A pool robot's paddle shafts each leave the hull through a plug that holds seal and bearings. Datum: seat on the wall's wet face; positive into the hull, mm.
- Wall port: 23.25 bore for the first 2 mm, with a 0.5 mm bevel, then 21.25. O-ring 21 x 1.5.
- Lip seal: 14 outside, 4 wide, from -4.6; fitted from the wet side.
- Bearings: 16 outside, 5 wide, at 0.5 to 5.5 and 9.5 to 14.5; fitted with the shaft from inside.
- Seal cap at -4.6: 19 mm disc with two 6.5 mm ears, 2.2 mm screws at ±14.5.
- Motor housing: 21.15 bore centres on the plug and closes behind the inner bearing at 14.7.
- A 2.9 mm screw from above, at 7.5, pins the plug.
- Bearing loads up to 90 N.
- Pool water; 60,000 a year.

Seal, bearings and O-ring must share one axis, so I put all their seats in one moulding. ASA suits the wet face.

A 21 mm spigot, 14.5 mm long, enters the wall. The O-ring has 1.125 mm between spigot and port, which squeezes its cord by 25 per cent. A 26 mm flange stops on the wall and covers the port's bevel.

Inside, a shoulder just over 1 mm thick parts the seal's seat from the bearings', so each goes in from its own side. A moulded bore scatters too much for a bearing's fit. I therefore make it 16.6 mm with six ribs reaching in to 15.94, which crush as the bearings enter. At the inner bearing the ribs have narrowed to about 0.97 mm, and the bore's lead-in leaves 3.9 mm of their length to carry it. If two ribs, 60 degrees apart, share 90 N, each takes 52 N and sees about 14 MPa, a third of ASA's yield stress.

The pinning screw needs a 3 mm hole, placed in the gap between the bearings and formed by a side pin. The nose follows the cap's outline and has two pilot holes for its screws.

The part in build123d (millimetres):

```python
"""Seal carrier."""

import math
from build123d import *

DRAFT, LEAST_DRAFT = 0.6, 0.52  # degrees, on ribs and bosses
PILOT = 2.3
SMALL_PILOT = 1.75
CARRIER_D, CARRIER_T, CARRIER_NOSE_D, CARRIER_EAR_D, CARRIER_SCREW = 26, 2.2, 19, 6.5, 14.5
SPIGOT_D = 21
SEAL_D = 14
SEAL_W = 4
SEAL_Z = -4.6
BEARING_D = 16
BEARING_W = 5
BEARING_Z = 0.5
BEARING_GAP = 4
CRUSH_RIBS, CRUSH_W, CRUSH_H, CRUSH_GRIP = 6, 1.2, 0.3, 0.06  # ribs, drafted on their flanks but not on their crests, take up the moulding's scatter round both bearings
LOCK_CLEAR = 3  # a screw of the housing reaches through this hole in the spigot, and pins the plug
rise = lambda degrees: math.tan(math.radians(degrees))
BEARINGS_Z = (BEARING_Z, BEARING_Z + BEARING_W + BEARING_GAP)
SPIGOT_L, LOCK_Z = BEARINGS_Z[1] + BEARING_W, BEARINGS_Z[1] - BEARING_GAP / 2
CARRIER_EARS = [(-CARRIER_SCREW, 0), (CARRIER_SCREW, 0)]
UP = (Align.CENTER, Align.CENTER, Align.MIN)


def around(corners):
    """Each corner with the one before and the one after it."""
    return zip([corners[-1], *corners], corners, [*corners[1:], corners[0]])


def level(corners, z):
    return [(c[0], c[1], z, c[-1]) for c in corners]


def inset(corners, by, drop=0):
    """An outline moved inward in plan, its radii following, and lowered by drop."""
    hand = math.copysign(1, sum(b[0] * c[1] - c[0] * b[1] for _, b, c in around(corners)))
    moved = []
    for a, b, c in around(corners):
        u, v = Vector(b[0] - a[0], b[1] - a[1]).normalized(), Vector(c[0] - b[0], c[1] - b[1]).normalized()
        shift = Vector(0, 0, hand).cross(u + v) * by / (1 + u.dot(v))
        radius = b[-1] and max(b[-1] - by * math.copysign(1, hand * u.cross(v).Z), 0.3)
        moved.append((b[0] + shift.X, b[1] + shift.Y, *(z - drop for z in b[2:-1]), radius))
    return moved


def ring(corners):
    """A closed wire of lines and tangent arcs."""
    turns = []
    for a, b, c in around(corners):
        here = Vector(*b[:-1])
        back, on = (Vector(*a[:-1]) - here).normalized(), (Vector(*c[:-1]) - here).normalized()
        run = b[-1] / math.tan(math.acos(max(back.dot(on), -1)) / 2)
        turns.append((here + back * run, -back, here + on * run))
    edges = []
    for _, (start, way, end), (following, _, _) in around(turns):
        if start != end:
            edges.append(Edge.make_tangent_arc(start, way, end))
        edges.append(Edge.make_line(end, following))
    return Wire(edges)


def drafted(plan, z0, z1, degrees=DRAFT, grown=0):
    """The plan at z0, grown all round, and narrowing toward z1 by the draft; a negative draft widens it."""
    prism = Solid.extrude(Face(ring(level(inset(plan, -grown), z0))), (0, 0, z1 - z0))
    return prism.draft(prism.faces().filter_by(Axis.Z, reverse=True), Plane((0, 0, z0), z_dir=(0, 0, z1 - z0)), degrees) if degrees else prism


def oblong(x0, x1, y0, y1, radius=0):
    return [(x0, y0, radius), (x1, y0, radius), (x1, y1, radius), (x0, y1, radius)]


def post(at, d, z0, z1, degrees=-DRAFT):
    """A round boss or hole, d across at z0 and widening toward z1; a positive draft narrows it."""
    return Solid.make_cone(d / 2, d / 2 - abs(z1 - z0) * rise(degrees), abs(z1 - z0), Plane((at[0], at[1], z0), z_dir=(0, 0, z1 - z0)))


def pilot(at, z0, z1, d=PILOT):
    """A cored hole for a thread-forming screw, with its lead-in at z0."""
    way = Plane((at[0], at[1], z0), z_dir=(0, 0, z1 - z0))
    return post(at, d + 0.1, z0, z1, DRAFT) + Solid.make_cone(d / 2 + 0.45, d / 2, 0.45, way)


def eared(z0, z1):
    """The outline that the carrier's nose and the seal's cap share."""
    with BuildPart() as part:
        add(post((0, 0), CARRIER_NOSE_D, z0, z1, 1))
        add(drafted(oblong(-CARRIER_SCREW - CARRIER_EAR_D / 2, CARRIER_SCREW + CARRIER_EAR_D / 2, -CARRIER_EAR_D / 2, CARRIER_EAR_D / 2, CARRIER_EAR_D / 2 - 0.2), z0, z1, 1))
    return part.part


def lock_hole(d, y):
    """Along y from that height, between the two bearings."""
    return Solid.make_cylinder(d / 2, 50, Plane((0, y, LOCK_Z), z_dir=(0, 1, 0)))


def bearing_seat():
    """The room of both bearings: a drafted bore with crush ribs along it."""
    with BuildPart() as part:
        add(post((0, 0), BEARING_D + 2 * CRUSH_H, BEARING_Z, SPIGOT_L, -LEAST_DRAFT))
        with PolarLocations(0, CRUSH_RIBS):
            add(drafted(oblong(0, BEARING_D, -CRUSH_W / 2, CRUSH_W / 2), BEARING_Z, SPIGOT_L), mode=Mode.SUBTRACT)
        with Locations((0, 0, BEARING_Z)):
            Cylinder((BEARING_D - CRUSH_GRIP) / 2, SPIGOT_L - BEARING_Z, align=UP)
    return part.part


with BuildPart() as part:
    add(post((0, 0), SPIGOT_D, 0, SPIGOT_L, LEAST_DRAFT))
    chamfer(edges().group_by(Axis.Z)[-1], 0.7)
    add([post((0, 0), CARRIER_D, 0, -CARRIER_T, 2), eared(0, SEAL_Z)])
    add([pilot(at, SEAL_Z, 0, SMALL_PILOT) for at in CARRIER_EARS], mode=Mode.SUBTRACT)
    # the seal goes in from the wet side and the bearings from the hull, each to its side of a shoulder
    add([post((0, 0), SEAL_D - 0.1, SEAL_Z + SEAL_W, SEAL_Z, -LEAST_DRAFT), post((0, 0), SEAL_D + 0.5, SEAL_Z, SEAL_Z + 0.6, 30),
         post((0, 0), SEAL_D - 1.8, BEARING_Z, SEAL_Z), bearing_seat(), post((0, 0), BEARING_D + 1.2, SPIGOT_L, SPIGOT_L - 1.2, 30)], mode=Mode.SUBTRACT)
    add(lock_hole(LOCK_CLEAR, BEARING_D / 2 - 1), mode=Mode.SUBTRACT)

result = part.part
```
